The small motor in a toy's foot needs its first gear. Distances are from the motor's face.

- The shaft is plain steel, 2.00 mm, and ends at 9.
- The motor's boss, 6.1 mm across, ends at 1.6.
- The mating gear has 28 teeth of module 0.5, 20° pressure angle and a profile shift of -0.35. It is 2 mm wide from 1.85 on, and its centre is 9.03 mm away.
- The gear case's wall, from 7.4 to 8.6, has a 4.4 mm hole on the shaft's axis.
- The reduction is 3.5:1.
- Speed is up to 8,600 rpm; stall torque is about 2 mN m.
- It must land at the right depth without a gauge.

400,000 a year, fitted by hand with a small press.

A ratio of 3.5 against 28 teeth means 8 teeth. So few would be badly undercut, so I shift the profile outward by 0.35, which thickens the roots and matches the mating gear.

Moulded acetal suits the speed and the small load: 2 mN m at a 2 mm pitch radius is 1 N on the teeth.

The bore is 1.96 mm, a press fit of 0.04 on the shaft. Only about 0.6 mm of wall is left under the tooth roots, so a tighter fit would risk splitting it. A lead-in of 0.3 mm starts the shaft straight.

The bore is blind and 7.15 mm deep. The worker presses until the shaft meets its floor, and the teeth then begin 1.85 mm from the motor's face, level with the mating gear. Past the 4.5 mm of teeth, the pinion narrows to a 3.6 mm hub that passes through the hole in the case and gives the press fit more length.

The part in build123d (millimetres):

```python
"""Pinion. It is pressed on until the shaft meets the floor of its bore. z = 0 is its open end, 1.85 from the motor's face; z points away from the motor."""

import math
from itertools import accumulate
from build123d import *

Z = Vector(0, 0, 1)


def tan(degrees):
    return math.tan(math.radians(degrees))


def sin(degrees):
    return math.sin(math.radians(degrees))


def cos(degrees):
    return math.cos(math.radians(degrees))


def neighbours(points):
    """Each point of a closed outline between the two next to it, and 1 if they run counter-clockwise."""
    spots = [Vector(p[0], p[1]) for p in points]
    threes = list(zip(spots[-1:] + spots[:-1], spots, spots[1:] + spots[:1]))
    return threes, math.copysign(1, sum(b.cross(c).Z for _, b, c in threes))


def grown(points, grow):
    threes, hand = neighbours(points)
    return [b + ((b - a).normalized() + (c - b).normalized()).normalized().cross(Z) * hand * grow for a, b, c in threes]


def outline(points, grow=0):
    """A closed wire, grown all round: a smooth curve through (u, v), or a polygon of (u, v, corner radius)."""
    threes, hand = neighbours(points)
    if len(points[0]) == 2:
        return Wire([Edge.make_spline(grown(points, grow), periodic=True, parameters=[0, *accumulate((c - b).length for _, b, c in threes)])])
    corners = []
    for (a, b, c), (_, _, r) in zip(threes, points):
        come, go = (b - a).normalized(), (c - b).normalized()
        turn = math.atan2(come.cross(go).Z, come.dot(go))
        if abs(turn) < 1e-6:
            continue
        tip = b + (come + go).normalized().cross(Z) * hand * grow / math.cos(turn / 2)
        r = max(r + grow * hand * math.copysign(1, turn), 0.1) if r else 0
        leg = r * math.tan(abs(turn) / 2)
        corners.append((tip - come * leg, tip + (go - come).normalized() * r * (1 / math.cos(turn / 2) - 1), tip + go * leg, r))
    edges = []
    for (start, middle, end, r), following in zip(corners, corners[1:] + corners[:1]):
        edges += ([Edge.make_three_point_arc(start, middle, end)] if r else []) + [Edge.make_line(end, following[0])]
    return Wire(edges)


def turned(points, at=(0, 0, 0), way=Z, seam=None, wall=0):
    """A round body from its section of (place along the axis, radius, corner radius); with a wall, the room inside it."""
    way = Vector(way).normalized()
    out = Vector(seam) if seam else Plane((0, 0, 0), z_dir=way).x_dir
    points = [(p[0], p[1] or -wall, (*p, 0)[2]) for p in points]
    return Solid.revolve(Face(Plane(at, x_dir=way, z_dir=way.cross(out)) * outline(points, -wall)), 360, Axis(at, way))


def post(at, way, d, length, draft=0):
    """A pin, boss or hole of diameter d at its start, narrowing by the draft."""
    plane = Plane(at, z_dir=way)
    return Solid.make_cone(d / 2, d / 2 - length * tan(draft), length, plane) if draft else Solid.make_cylinder(d / 2, length, plane)


def led_in(at, way, d, length, lead=0.3):
    """A bore with a lead-in at its start."""
    return turned([(-0.1, 0), (-0.1, d / 2 + lead + 0.1), (lead, d / 2), (length, d / 2), (length, 0)], at, way)


MOTOR_SHAFT_L = 9
PIN_D = 2
MODULE = 0.5
PINION_TEETH = 8
SHIFT = 0.35
PLATE_X = 8.4
GEAR_X = (10.25, 12.75, 15.25)
PINION_FACE = 4.5
PINION_HUB_D = 3.6


def teeth(count, shift):
    """Involute teeth of 20 degrees; the first points along +x."""
    pitch = MODULE * count / 2
    base, tip, root = pitch * cos(20), pitch + MODULE * (1 + shift) - 0.05 * (shift > 0), pitch - MODULE * (1.25 - shift)
    involute = lambda r: math.tan(a := math.acos(min(base / r, 1))) - a
    half = lambda r: math.degrees((MODULE * (math.pi / 2 + 2 * shift * tan(20)) - 0.02) / (2 * pitch) + involute(pitch) - involute(r))
    spot = lambda r, angle: (r * cos(angle), r * sin(angle))
    start, edges = max(base, root), []
    flank = (start, start + 0.45 * (tip - start), tip)
    for k in range(count):
        a, following = 360 * k / count, 360 * (k + 1) / count
        edges += [Edge.make_three_point_arc(*[spot(r, a - half(r)) for r in flank]), Edge.make_line(spot(tip, a - half(tip)), spot(tip, a + half(tip))), Edge.make_three_point_arc(*[spot(r, a + half(r)) for r in flank[::-1]])]
        gap = [spot(start, a + half(start)), spot(root, a + half(start)), spot(root, following - half(start)), spot(start, following - half(start))]
        edges += [Edge.make_line(p, q) for p, q in zip(gap, gap[1:]) if p != q]
    return Face(Wire(edges))


depth = PLATE_X + MOTOR_SHAFT_L - GEAR_X[0]
with BuildPart() as pinion:
    extrude(teeth(PINION_TEETH, SHIFT), PINION_FACE, dir=Z)
    add(post((0, 0, PINION_FACE), Z, PINION_HUB_D, depth + 0.9 - PINION_FACE, 0.6))
    add(led_in((0, 0, 0), Z, PIN_D - 0.04, depth), mode=Mode.SUBTRACT)  # any tighter, and it could split under the tooth roots

result = pinion.part
```
